Each 18 mm pole of a four-pole circuit breaker has a two-part case, and this is the left half, into which the mechanism is loaded from the right. Measured forward from the rail's face and up from the case's underside, the 35 mm rail's lips lie at heights of 27.5 and 62.5 mm, and the board's cover, 45 mm forward, is open from 22.5 to 67.5 mm. Two steel pins, 2 mm thick and 14 mm long, lie across the pole: the handle's at 61 forward and 32.5 up, the live contact lever's at 49.5 and 51.5. The handle and a state window need front openings; terminal screws face forward 8 mm from each end. A live arc runner stands 2.6 mm forward of the rail. Six 2.5 mm rivets clamp the stack. At each end a sprung catch, which a slide draws back, runs in both halves and holds the pole behind the rail's lip. Each pole takes 25 N of pull from the rail, arc gas and 4 kV impulses, indoors at -5 to 40 °C; 800,000 are needed a year.

The half has to carry a whole mechanism and keep live metal from the rail, the rivets and the next pole. Moulded flame-retardant PA6 with 30% glass gives the seats, walls and insulation in one shot. All ribs rise from the side wall with 0.5 degree draft, so parts drop in from the open side.

The seam is stepped. It runs in the pole's middle plane through the terminals, but 4 mm to the right in the nose. The handle slot and the window therefore open on the seam and need no slides in the mould.

A plain seam would give a short path over the surface from the runner to the rail. A barrier 1 mm thick and 52 mm high therefore crosses it by 7.4 mm. Sleeves round the four rear rivets cross it by 3.4 mm.

The pin holes are blind. They end 7.1 mm from the middle plane, which leaves 1.7 mm of wall over the live pin. The rail recess is 35.4 mm high at the seam, so the rail has about 0.2 mm of play at each lip.

CAD program (build123d, mm):

```python
"""Base.

Side outlines are (u, z): u forward from the rail's face (u = -y), z up from the case's underside. Angles count from forward to up.
x runs to the right from the pole's middle plane.
"""

from functools import cache
from math import cos, radians, sin, tan
from build123d import *

PITCH = 18
HEIGHT = 90
HALF = PITCH / 2
DRAFT, WALL, FLOOR, PLAY = 0.5, 1.3, 7.6, 0.15  # FLOOR: from the pole's middle to a side wall
BACK, SHOULDER, FRONT = -5.4, 44, 64.5
NOSE_LOW, NOSE_TOP = 22.5, 67.5  # DIN 43880 cover window
RAIL_LOW, RAIL_TOP, LIP_SLOT = 27.35, 62.65, 1.3  # EN 60715 TH35 rail
NOSE_SEAM, SEAM_STEP, LAP = 4, 44.2, 3.4
BAND, GRIP_BACK, GRIP_STEP = 43.2, 38.3, 2.6
RIM, FIELD = 0.9, 0.2
CHEEK_R, CHEEK_X, COLLAR_R, SLOT_TOP = 9.5, 6, 7.9, 39.5
WINDOW_Z, WINDOW_X = (44.5, 47), -0.8
RIVETS = [(4.8, 79.3), (39.8, 74), (39.8, 16), (61.3, 64.2), (51.5, 25.7), (4.4, 11.5)]
SLEEVES = [c for c in RIVETS if c[0] < SHOULDER]  # these pass near live metal or through the exhaust
RIVET_D = 2.5
RIVET_SEAT = 7.8
BOSS_R, SLEEVE_R, SOCKET_R, BARRIER_U, BARRIER_Z = 2.4, 2.2, 3.1, (1.4, 2.55), (19, 71)
EYELET, PORT, PORT_D, DIMPLE = (11, 56.5), (58, 56), 6.5, (5, 18.3)  # PORT: for the couplers of the next pole, or of an auxiliary switch
KEY_HOLES, KEY_SLOTS = [(48.4, 64.7), (46.9, 61.4), (49.6, 58.6)], [(55, 64.4), (21.5, 19.4)]  # in the left side, for accessories
PIN_D = 2
PIN_L = 14
PIN_BOSS = 4.8
AXLE = (61, 32.5)
DRUM_R = 7
HUB_R = 2
OFF = -48
TENON = (8.6, 12.1)
BAR_HALF = 2.4
RETURN_WIRE = 0.4
RETURN_R = 2.5
PIVOT = (49.5, 51.5)
FIT = 0.1
AXLE_FIT = 0.04
ARM_T = 1.5
OPENER_U, OPENER_Z, OPENER_SEAT, OPENER_LEAN = -6.5, (-9.2, 1.1), 2, 35  # across and along the opening spring, which leans its foot away from the yoke
POST_FRONT = 6.8
SCREW_Z = 8
SCREW_HOLE = 7.3
WELL_U = 40.6
SCREW_L = 14
SCREW_U = 38.3
PAD_T = 1.5
CAGE_U = (10.2, 28.7)
CAGE_H = 8.6
CAGE_T = 2
MOUTH_X, FUNNELS = 4.1, [(9, 12.4), (18, 26.5)]
STRIP_T = 1.2
TONGUE_W = 9.6
BLADE_U = 14.6
BLADE_Z = (SCREW_Z - CAGE_H / 2, 15.2)
RUNNER_T = 1
BOW_Z = (64, 70.5)
TUBE_LOW = 19.6
STEM_X = 3.9
STEM_BACK = 28
SLIDE_STOP = 8.2
CATCH_X = 4
CATCH_TOP = 25.3
CATCH_SEAT = (14, 23.5)
WEDGE_U = -0.5
SPINE_T = 1.2
SPINE_X = 6.5
FOOT_LOW = 3.6
CATCH_TRAVEL = 2.5


def turn(point, angle, about=(0, 0)):
    """A point given from `about`, turned round it."""
    c, s = cos(radians(angle)), sin(radians(angle))
    return (about[0] + point[0] * c - point[1] * s, about[1] + point[0] * s + point[1] * c)


def box(u0, u1, z0, z1):
    return [(u0, z0), (u1, z0), (u1, z1), (u0, z1)]


def channel(half, wall, back, floor, rim):
    """A U-shaped seat, from one end of its back round to the other."""
    leg = [(half + wall, back), (half + wall, rim), (half, rim), (half, floor)]
    return [*leg, *[(-u, z) for u, z in reversed(leg)]]


def flip(points):
    """The same outline at the other end of the case."""
    return [(u, HEIGHT - z) for u, z in reversed(points)]


def opener(end, points, about=PIVOT):
    """Points given across and along the opening spring, from its foot (0) or its head (1)."""
    return [turn((OPENER_U + across, OPENER_Z[end] + along), OPENER_LEAN, about) for across, along in points]


COMB_U, WIRE_U = (CAGE_U[0] + CAGE_T, BLADE_U - STRIP_T / 2), (BLADE_U + STRIP_T / 2, SCREW_U - SCREW_L - PAD_T)  # the two chambers


def side(x=0, origin=(0, 0)):
    """The plane of the side outlines at x, for a piece whose origin is that point of the outline."""
    return Plane((x, origin[0], -origin[1]), x_dir=(0, -1, 0), z_dir=(-1, 0, 0))


def prism(outline, x0, x1, draft=DRAFT):
    """A side outline (points or a face) extruded from x0 to x1, narrowing by the draft."""
    wire = outline.outer_wire() if isinstance(outline, Face) else Wire.make_polygon(outline)
    end = wire.offset_2d(-abs(x1 - x0) * tan(radians(draft)), kind=Kind.INTERSECTION) if draft else wire
    return Solid.make_loft([side(x0) * wire, side(x1) * end], ruled=True)


def cone(centre, radius, x0, x1, draft=DRAFT):
    plane, height = Plane((x0, -centre[0], centre[1]), z_dir=(x1 - x0, 0, 0)), abs(x1 - x0)
    return Solid.make_cone(radius, radius - height * tan(radians(draft)), height, plane) if draft else Solid.make_cylinder(radius, height, plane)


def block(outline, x0, x1, mode=Mode.ADD, draft=DRAFT):
    add(prism(outline, x0, x1, draft), mode=mode)


def post(centre, radius, x0, x1, mode=Mode.ADD, draft=DRAFT):
    add(cone(centre, radius, x0, x1, draft), mode=mode)


END = [(29.5, 0), (GRIP_BACK, 0.1), (GRIP_BACK, GRIP_STEP), (SHOULDER, GRIP_STEP), (SHOULDER, 17.7), (BAND, 17.7), (BAND, 20.6), (SHOULDER, 21.2),
       (SHOULDER, NOSE_LOW), (57.3, NOSE_LOW), (57.5, 22.9), (58.3, 22.9), (58.5, NOSE_LOW)]
OUTLINE = [(BACK, 0), *END, (62.5, NOSE_LOW), (FRONT, 25), (FRONT, NOSE_TOP), *flip(END), (-2, HEIGHT), (BACK, 67), (-2.3, RAIL_TOP - 0.25),
           (-LIP_SLOT, RAIL_TOP - 0.25), (-LIP_SLOT, RAIL_TOP), (0, RAIL_TOP), (0, RAIL_LOW), (-2, RAIL_LOW), (BACK, 22.5)]
END_ROOM = [(38.7, 1), (38.7, 2.5), (37, 2.5), (37, 3), (42.8, 3), (42.8, 15), (41.5, 15), (41.5, 23.9)]
ROOM = [(-4.2, 1), *END_ROOM, (61, 23.9), (FRONT - 1.1, 27), (FRONT - 1.1, 66.1), *flip(END_ROOM), (-1, 89), (-4.2, 67.2),
        (-2.4, HEIGHT - CATCH_TOP - 0.08), (WALL, HEIGHT - CATCH_TOP - 0.08), (WALL, CATCH_TOP + 0.08), (-1.9, CATCH_TOP + 0.08), (-4.2, 22.1)]
FULL, CATCH_STOP, POCKET_U, GUIDE_X = NOSE_SEAM, CATCH_SEAT[1] - CATCH_TRAVEL, CAGE_U[0] - 1, 1 - SPINE_X
PINCH = RUNNER_T / 2 - 0.04  # half the slot whose draft wedges the bimetal's bow
END_RIBS = [(box(SLIDE_STOP, 43, 2.45, 3.55), FULL), (box(POCKET_U, CAGE_U[0], 3, 13), FULL), (box(POCKET_U, 43, 12.45, 13.55), FULL), (box(40.4, 43, 13, 16), FULL),  # terminal pocket
            (box(WELL_U, WELL_U + 1, 3, 13), FULL), (box(40.9, 43.5, 3, 13), -6.1),  # screw's well, wall behind the notch
            (box(17.5, 19.5, 13, BLADE_Z[1] - 0.7), -3.5), (box(17.5, 19.5, BLADE_Z[1] + 0.7, 17.2), -3.5),  # tongue's seat
            (box(2, CAGE_U[0] - 0.2, 2.5, 3.5), GUIDE_X), (box(SPINE_T + 0.05, 2.4, 2.55, 12), GUIDE_X),  # slide's guide, catch's front guide
            (box(-4.5, -0.05, FOOT_LOW, 4.6), -CATCH_X - 0.3), (box(-1.2, -0.05, 13.3, 26), -CATCH_X - 0.3),  # catch's rear guides, at foot and head
            (box(-4.5, -0.15, 12.8, CATCH_SEAT[0] + 0.06), FULL), (box(-4.5, -2.95, 13.5, CATCH_STOP + 0.3), FULL)]  # catch spring's seat
RIBS = [*END_RIBS, *[(flip(outline), top) for outline, top in END_RIBS],
        (box(*BARRIER_U, 11.5, 78.5), FULL), (box(1, 2, 25.6, 64.4), FULL),  # behind the runner
        (box(2, 4.5, 19.3, 20.35), FULL), (box(3.65, 4.7, 19.2, 21.9), FULL), (box(2, 4, 39.15, 42.5), -3.65),  # runner's seats, clear of its running face
        (box(2, 10.4, BOW_Z[1] + PINCH, 72), FULL), (box(2, 4, 65, 67), -3.65),
        ([(3.65, 64.5), (4.7, 64.5), (4.7, 68), (5.7, 69), (10.4, 69), (10.4, BOW_Z[1] - PINCH), (5.2, BOW_Z[1] - PINCH), (3.65, 68.5)], FULL),  # bow's seat
        (box(POCKET_U, 25, 16.9, 17.9), FULL), (box(POCKET_U, CAGE_U[0], 13, 17.5), FULL), (box(24.8, 25.9, 16.9, 44.9), FULL),  # gas duct and partition
        ([(20.5, 45.4), (24, 45.4), (25, 44.4), (25.8, 44.4), (25.8, 45.2), (24.5, 46.54), (20.5, 46.54)], FULL),  # shelf under the fixed contact
        (box(5.5, 28, 59.65, 60.65), FULL), (box(27.4, 28.5, 48, 60.75), -ARM_T / 2 - 0.2),  # arc chamber's roof, and its front wall, whose slit guides the arm
        (box(16, 25, 20.8, 21.9), -5), (box(4, 25, 39.15, 40.15), -6),  # chute's seat
        (box(27.3, 28.35, 17.5, 21.7), FULL), (box(27.3, 28.35, 42.3, 48.5), FULL),  # slots of the two legs
        (box(25.5, 27.6, 17.5, 21.7), -TONGUE_W / 2 - PLAY), (box(25.5, 27.6, 42.3, 44.9), -3.65), (box(25.3, 28, 47.85, 48.9), -2.2),
        (box(28, 39.5, 18.5, TUBE_LOW + 0.04), FULL), (box(38, 42, 17, 20.3), FULL), (box(28, 31, 43.7, 44.9), -4), (box(38.5, 42, 43.7, 44.7), -5.2),  # yoke's seat
        (box(41.3, 42.4, 37.8, 44.7), FULL),
        (opener(0, channel(OPENER_SEAT, 1.1, -1.2, 0.06, 1.4)), FULL), (opener(0, box(-OPENER_SEAT - 0.4, OPENER_SEAT + 0.4, -0.5, 1.3)), -OPENER_SEAT),  # opening spring's seat
        (box(PIVOT[0] + POST_FRONT, 59.5, 62, 66.5), -2.5),  # carrier's stop
        (box(60, 64, 63, 67), FULL), (box(50, 53, 23.5, 25), FULL),  # webs of two rivet bosses
        (box(59, 63.6, 23.5, 26.5), FULL)]  # handle's stop
RECESSES = [*[(c, 2.3 if c[0] > SHOULDER / 2 else 2.9, HALF - RIVET_SEAT) for c in RIVETS], (EYELET, 3.9, 1), (EYELET, 1.2, 3), (PORT, 3.8, 0.6)]
LEVER = [(6, -3), (TENON[0], -BAR_HALF), (TENON[0], BAR_HALF), (6, 3)]
PANE = [(FRONT - 0.05, WINDOW_Z[0]), (FRONT - 0.05, WINDOW_Z[1]), (FRONT - 0.55, WINDOW_Z[1] + 0.3), (FRONT - 1.05, WINDOW_Z[1]),
        (FRONT - 1.05, WINDOW_Z[0]), (FRONT - 0.55, WINDOW_Z[0] - 0.3)]
SEALS = (-27, 27)


def shell_blank(cover):
    """A shell's solid outer shape with all that is open to its side; both shells are drawn as the left one."""
    recesses = RECESSES + [(DIMPLE, 2.9, 0.6) if cover else (AXLE, 3, 0.5)]
    with BuildPart() as blank:
        with BuildSketch(mode=Mode.PRIVATE) as outline:
            Polygon(*OUTLINE, align=None)
            fillet(outline.vertices().sort_by_distance((FRONT, NOSE_TOP))[0], 0.8)
        block(outline.face(), NOSE_SEAM, -HALF)
        post(AXLE, CHEEK_R, -CHEEK_X, -HALF)
        with BuildSketch(side(-HALF)):  # sunk field inside a rim
            Polygon(*[p for p in OUTLINE if not 57 < p[0] < 59], align=None)
            with Locations(AXLE):
                Circle(CHEEK_R)
            offset(amount=-RIM, kind=Kind.INTERSECTION)
            for centre, radius, _ in recesses:
                with Locations(centre):
                    Circle(radius + 1.1, mode=Mode.SUBTRACT)
        extrude(amount=-FIELD, mode=Mode.SUBTRACT)
        add([cone(centre, radius, -HALF, depth - HALF, 10) for centre, radius, depth in recesses], mode=Mode.SUBTRACT)
        if not cover:
            add([cone(centre, 1.35, -HALF, 0.6 - HALF) for centre in KEY_HOLES], mode=Mode.SUBTRACT)
            add([prism(box(u - 2.1, u + 2.1, z - 1.3, z + 1.3), -HALF, 0.6 - HALF) for u, z in KEY_SLOTS], mode=Mode.SUBTRACT)
        notch = [(10, -1.6), (10, 1.6), (7.8, 1.6), (7, 0.7), (7, -0.7), (7.8, -1.6)]  # for the seal wire
        add([prism([turn(p, angle, AXLE) for p in notch], -HALF, 1.5 - HALF) for angle in SEALS], mode=Mode.SUBTRACT)
        block(box(-LIP_SLOT - 0.2, 0.2, 62, 63.6), -HALF, -CHEEK_X, Mode.SUBTRACT)  # relief in the rail's hook
        with BuildSketch(Plane.XZ.offset(SHOULDER + 1)):  # notch beside one screw
            with Locations((-HALF, HEIGHT - SCREW_Z if cover else SCREW_Z)):
                SlotOverall(4, 2)
        extrude(amount=-3, mode=Mode.SUBTRACT)
    return blank.part


@cache
def shell_room():
    """The room inside a shell, between its ribs and bosses"""
    with BuildPart() as room:
        block(ROOM, NOSE_SEAM, -FLOOR)
        add([prism(outline, -FLOOR, top) for outline, top in RIBS], mode=Mode.SUBTRACT)
        add([cone(centre, radius + 0.9, -FLOOR, depth + 1.1 - HALF) for centre, radius, depth in RECESSES[:-1]], mode=Mode.SUBTRACT)
        add([cone(centre, SOCKET_R if centre in SLEEVES else BOSS_R, -FLOOR, FULL) for centre in RIVETS], mode=Mode.SUBTRACT)
        add([cone(AXLE, 6, -NOSE_SEAM, -FLOOR), cone(AXLE, DRUM_R + 0.3, NOSE_SEAM, -NOSE_SEAM)])
        add([cone(centre, HUB_R, -FLOOR, -PIN_BOSS) for centre in (AXLE, PIVOT)], mode=Mode.SUBTRACT)
        block(box(56, 57.5, 28.5, AXLE[1] - RETURN_R - RETURN_WIRE / 2), -FLOOR, -6.1, Mode.SUBTRACT)  # return spring's rest
    return room.part


def beyond_seam(cover):
    """All that lies on the other shell's side of the stepped seam."""
    nose = -NOSE_SEAM if cover else NOSE_SEAM
    with BuildPart() as beyond:
        with BuildSketch(Plane.XY.offset(-HEIGHT)):
            Polygon((0, HEIGHT), (0, -SEAM_STEP), (nose, -SEAM_STEP - 0.2), (nose, -2 * HEIGHT), (HEIGHT, -2 * HEIGHT), (HEIGHT, HEIGHT), align=None)
        extrude(amount=3 * HEIGHT)
    return beyond.part


cover = False

cut = Mode.SUBTRACT
notches = [(box(BAND - 0.2, 45, 16.3, NOSE_LOW - 0.1), 4.6), (box(STEM_BACK - 0.2, 39, -1, 1.5), STEM_X + PLAY),  # label recess, slide's stem
           (box(FUNNELS[0][0], 28.5, -1, 1.5), MOUTH_X), (box(COMB_U[0], BLADE_U, 12, 14), 2.7),  # mouth, way for the comb pin's tip
           ([(COMB_U[0] - 1.8, 2), (WIRE_U[1] + 1.8, 2), (WIRE_U[1], 3.05), (WIRE_U[1], 4), (COMB_U[0], 4), (COMB_U[0], 3.05)], MOUTH_X),  # lead-ins to the chambers
           (box(COMB_U[1] - 0.15, WIRE_U[0] + 0.15, -1, 14), TONGUE_W / 2 + PLAY), (box(-6, WEDGE_U + 0.3, CATCH_STOP, 29), CATCH_X + PLAY)]  # slot of guard and tongue, catch's way
with BuildPart() as part:
    add(shell_blank(cover))
    post(AXLE, COLLAR_R, -CHEEK_X, -NOSE_SEAM)
    add([shell_room(), beyond_seam(cover)], mode=cut)
    add([prism(end(outline), NOSE_SEAM, -depth) for outline, depth in notches for end in (list, flip)], mode=cut)
    slot = [turn(LEVER[0], OFF, AXLE), turn((11.2, -1.8), OFF, AXLE), (72, SLOT_TOP), (62, SLOT_TOP)]  # its lower end stops the handle when off
    add([prism(slot, NOSE_SEAM, -NOSE_SEAM), prism(box(62, 66, *WINDOW_Z), NOSE_SEAM, WINDOW_X), prism(PANE, NOSE_SEAM, WINDOW_X)], mode=cut)
    block(box(-1, 5, -1, 1.5), 0, -5, cut)  # gas vent
    funnels = []
    for z, inward in ((0, 1), (HEIGHT, -1)):
        for u0, u1 in FUNNELS:
            mouth = Plane((0, -(u0 + u1) / 2, z), x_dir=(1, 0, 0), z_dir=(0, 0, inward))
            funnels.append(Solid.make_loft([Wire.make_rect(2 * MOUTH_X + 2.4, u1 - u0 + 2, mouth), Wire.make_rect(2 * MOUTH_X - 0.4, u1 - u0 - 0.4, mouth.offset(0.7))], True))
    add(funnels, mode=cut)
    with BuildSketch(Plane.XZ.offset(WELL_U - 0.5)):
        with Locations((0, SCREW_Z), (0, HEIGHT - SCREW_Z)):
            Circle(SCREW_HOLE / 2)
    extrude(amount=5, mode=cut)
    if cover:  # the base's sleeves and barrier cross the seam, for creepage to the rivets and the rail
        add([cone(centre, SLEEVE_R + 0.06, 0, -LAP - 0.1) for centre in SLEEVES], mode=cut)
        block(box(WALL - 0.1, BARRIER_U[1] + 0.1, BARRIER_Z[0] - 0.1, BARRIER_Z[1] + 0.1), 0, 0.1 - FLOOR, cut)
        block(opener(0, box(0.3 - OPENER_SEAT, OPENER_SEAT - 0.3, 0.2, 1.2)), -NOSE_SEAM, -OPENER_SEAT)  # shuts the opening spring's seat
    else:
        add([cone(centre, SLEEVE_R, 0, LAP) for centre in SLEEVES])
        block(box(BARRIER_U[0] + 0.08, BARRIER_U[1] - 0.08, *BARRIER_Z), 0, FLOOR - 0.2)
        add([prism(end(box(42.3, 45, 17.8, 20.8)), NOSE_SEAM, -4.5) for end in (list, flip)], mode=cut)  # label pockets
    add([cone(centre, RIVET_D / 2 + 0.15, NOSE_SEAM, -HALF) for centre in RIVETS], mode=cut)
    holes = [*[(turn((8, 0), a, AXLE), 1.3, HALF) for a in SEALS], (PORT, PORT_D, HALF),
             *[(c, PIN_D + fit, PIN_L / 2 + 0.1) for c, fit in ((AXLE, AXLE_FIT), (PIVOT, FIT))]]
    add([cone(centre, diameter / 2, -depth, NOSE_SEAM, 0) for centre, diameter, depth in holes], mode=cut)

result = part.part
```
